Two million a year are needed of this upper half of a disposable syringe filter, which joins an ISO 80369-7 Luer lock syringe (socket mouth 4.270–4.315 mm, 6% taper, at least 7.5 mm deep; hub at most 6.73 mm; lugs 7.73–7.83 mm across, flanks 25–30°) and spreads liquid over a 0.15 mm thick membrane lying at z = 0. The membrane, 25 mm across, is heat-sealed out to radius 11.65 mm on a polypropylene lower half, whose wall has inner radius 12.65 mm, top at z = 0.8, pilot radius 13.05 mm with a 0.1 mm chamfer at its top, and a weld face of radius 13.41–13.44 mm from z = 0.1 to −1.3, of which 0.3 mm melts. It bears 5 bar and 35 N of pull, meets alcohols and acetonitrile to 60 °C, must burst above 15 bar cold, and later gets a coloured rim moulded round its edge.

The lower half is polypropylene, so this one must be too if they are to weld. Natural medical PP also bears the solvents.

The lugs overhang, so the injection mould has two slides, which meet square to them. A taper pin forms the socket without a seam. The lugs are 7.8 mm across with 27.5° flanks, and about 1.1 mm thick at the hub.

The dome is 2.6 to 3.1 mm thick. Even with a freely tilting rim, a 2.6 mm plate yields through only at 1.5 × 30 × (2.6/13.1)² = 1.8 MPa, or 18 bar. Ten ribs stiffen it and stop 0.1 mm above the membrane, to catch it if the plunger is pulled back.

A bead at radius 12.2 mm presses the membrane to 0.075 mm, outside the heat seal. The groove's roof lands on the lower wall and fixes that squeeze. A flat band above the seam takes the welding horn, and a step outside it takes the coloured rim.

The model, in CadQuery:

```python
"""Inlet half."""

from math import radians, tan
import cadquery as cq

DRAFT = 1  # degrees
TAPER = 0.06  # Luer cones, on the diameter (ISO 80369-7)
DISC_T = 0.15
OPEN_R = 21.7 / 2  # 3.7 cm2 inside the seal
PINCH_R, PINCH_W, PINCH_Z = 12.2, 0.4, DISC_T / 2  # bead on the land, which presses the pores shut
LAND_R, LAND_Z, LAND_FLANK, LAND_DRAFT = 12.5, 0.2, 45, 5  # the inlet half's land is clear of the disc
FLANGE_R, SKIRT_R, SKIRT_TOP, SKIRT_BEVEL = 14.25, 13.1, 1.8, 0.3
WELD_L = 1.4
PILOT_L = 0.5
STOP_Z, STOP_ROUND = 0.8, 0.15  # the weld ends on the wall's top, which sets the pinch and holds melt back
SLOPE_H = 0.2  # slope from the pilot to the weld, where the melt starts
CORNER = 0.2  # radius in the steps of the rim
BAND_R, BAND_Z, BAND_ROUND = 13.75, 2.55, 0.15  # flat band on which the welding horn bears
DOME_R, DOME_Z, DOME_SLOPE, DOME_ROUND = 12.2, 2.9, 6, 0.3
THROAT_Z, CHAMBER_Z = 0.75, 0.45  # the ceiling at the socket and at the land
RIB_PAIRS = 5
RIBS = [(1.5, 3.3, 90), (1, 4, 270)]  # wide and narrow in turn: width, inner radius, first angle
RIB_END_R, RIB_Z, RIB_DRAFT = 11.8, 0.25, 5  # the ribs run out in the land
MOUTH_D, MOUTH_Z, MOUTH_LEAD = 4.3, 10.5, 0.15
HUB_D, HUB_FILLET = 6.6, 1
LUG_SPAN, LUG_W, LUG_SIDE = 7.8, 2.7, 70  # the sides spread from this width toward the hub
LUG_T, LUG_FLANK, LUG_ROUND = 0.8, 27.5, 0.3  # thickness and flank
RING_BEVEL = 30  # degrees from the axis; slope of the bevel on the skirt's lower outer edge


def lean(height, angle=DRAFT):
    return height * tan(radians(angle))


def dome_z(r):
    """Height of the dome's outer face at radius r."""
    return DOME_Z + lean(DOME_R - r, DOME_SLOPE)


def skirt_r(z):
    """Radius of the skirt's drafted bore at height z."""
    return SKIRT_R + lean(STOP_Z - z)


def corner(point):
    """Selector of the sketch's vertex at this (radius, height) point."""
    return cq.selectors.NearestToPointSelector((*point, 0))


PILOT_Z = STOP_Z - PILOT_L
WELD_TOP = PILOT_Z - SLOPE_H
SKIRT_BOTTOM = WELD_TOP - WELD_L
UPPER_STEP = [(BAND_R, SKIRT_TOP), (FLANGE_R, SKIRT_TOP)]
SKIRT_END = [(FLANGE_R, SKIRT_BOTTOM + lean(SKIRT_BEVEL, 90 - RING_BEVEL)), (FLANGE_R - SKIRT_BEVEL, SKIRT_BOTTOM)]
SOCKET_MID_R = (MOUTH_D + HUB_D) / 4  # middle of the socket's wall
THROAT_R = (MOUTH_D - TAPER * (MOUTH_Z - THROAT_Z)) / 2

hub_r, lug_r = HUB_D / 2, LUG_SPAN / 2
mouth, hub_foot = (MOUTH_D / 2, MOUTH_Z), (hub_r, dome_z(hub_r))
dome_edge, band_edge = (DOME_R, DOME_Z), (BAND_R, BAND_Z)
land_edge = [(OPEN_R - lean(CHAMBER_Z - LAND_Z, LAND_FLANK), CHAMBER_Z), (OPEN_R, LAND_Z)]
stop = [(LAND_R + lean(STOP_Z - LAND_Z, LAND_DRAFT), STOP_Z), (SKIRT_R, STOP_Z)]

# Socket, dome and band; underneath, the land with its bead, the groove for the seat wall, and the skirt
section = cq.Sketch().polygon([
    mouth, (THROAT_R, THROAT_Z), *land_edge, (LAND_R, LAND_Z), *stop,
    (skirt_r(SKIRT_BOTTOM), SKIRT_BOTTOM), *SKIRT_END[::-1], *UPPER_STEP[::-1], band_edge,
    (DOME_R, BAND_Z), dome_edge, hub_foot, (hub_r, MOUTH_Z), mouth,
])
rounds = [
    (hub_foot, HUB_FILLET),
    (dome_edge, DOME_ROUND),
    (band_edge, BAND_ROUND),
    (stop[1], STOP_ROUND),
    *[(point, CORNER) for point in land_edge + UPPER_STEP],
]
for point, radius in rounds:
    section = section.reset().vertices(corner(point)).fillet(radius)
section = section.reset().vertices(corner(mouth)).chamfer(MOUTH_LEAD).reset()
half = cq.Workplane("XZ").placeSketch(section).revolve(360, (0, 0, 0), (0, 1, 0))

bead = (
    cq.Workplane("XZ")
    .moveTo(PINCH_R - PINCH_W / 2, LAND_Z)
    .threePointArc((PINCH_R, PINCH_Z), (PINCH_R + PINCH_W / 2, LAND_Z))
    .close()
    .revolve(360, (0, 0, 0), (0, 1, 0))
)
half = half.union(bead)

# Two lugs: a flange with the thread's flank, trimmed to their outline
reach = lug_r - SOCKET_MID_R
flange = (
    cq.Workplane("XZ")
    .polyline([
        (SOCKET_MID_R, MOUTH_Z),
        (SOCKET_MID_R, MOUTH_Z - LUG_T - lean(reach, LUG_FLANK)),
        (lug_r + lean(LUG_T, 90 - LUG_FLANK), MOUTH_Z),
    ])
    .close()
    .revolve(360, (0, 0, 0), (0, 1, 0))
)
root_w = LUG_W + 2 * lean(reach, 90 - LUG_SIDE)
top = cq.Workplane("XY", origin=(0, 0, MOUTH_Z))
outline = (
    top.polyline([
        (SOCKET_MID_R, -root_w / 2), (lug_r, -LUG_W / 2),
        (lug_r, LUG_W / 2), (SOCKET_MID_R, root_w / 2),
    ])
    .close()
    .extrude(-2 * LUG_T)
    .intersect(cq.Workplane("XY", origin=(0, 0, MOUTH_Z)).circle(lug_r).extrude(-2 * LUG_T))
    .edges("|Z")
    .filter(lambda e: e.Center().x > hub_r and abs(e.Center().y) > LUG_W / 2)
    .fillet(LUG_ROUND)
)
lug = flange.intersect(outline)
half = half.union(lug).union(lug.rotate((0, 0, 0), (0, 0, 1), 180))

# Radial ribs under the dome, just clear of the membrane
for width, inner_r, first in RIBS:
    ribs = (
        cq.Workplane("XY", origin=(0, 0, RIB_Z))
        .polarArray((inner_r + RIB_END_R) / 2, first, 360, RIB_PAIRS)
        .slot2D(RIB_END_R - inner_r, width)
        .extrude(BAND_Z - RIB_Z, taper=-RIB_DRAFT)
    )
    half = half.union(ribs)

result = half
```
